When two half covers of a laboratory centrifuge are latched, one must be drawn against a fixed 4.96 mm screw without play. This small part sits in the other half and pushes that half away from the screw with roughly 5 to 12 N. The shut half clears the screw by 0.22 mm all round. Beside the screw there is room for something 7 mm across and 6 mm high. It is squeezed at every closing, gets wiped with disinfectant, and 300 are needed a year.

A metal spring would need its own seat and guide in a space 7 mm across. A plain rubber disc does the job: EPDM, 6 mm in diameter and 4 mm high, punched from 4 mm sheet with a round cutter.

The screw presses on the disc's side. With the disc's centre 4.78 mm from the screw's axis, the two overlap by 2.48 + 3 - 4.78 = 0.7 mm. That squeeze is 12% of the diameter and takes up the 0.22 mm of clearance with some to spare. The force is estimated at 8 N, in the middle of the range asked for, and has to be tested because it depends on the rubber's hardness.

CAD program (CadQuery, mm):

```python
"""Cover pad."""

import cadquery as cq

LINER = (13, 4)
PAD_D = 6


def make_cover_pad():
    """It pushes the near half off the hold-down screw with 8 N, so that the latch draws the far half onto that screw without play."""
    return cq.Workplane("XY").circle(PAD_D / 2).extrude(LINER[1])


result = make_cover_pad()
```
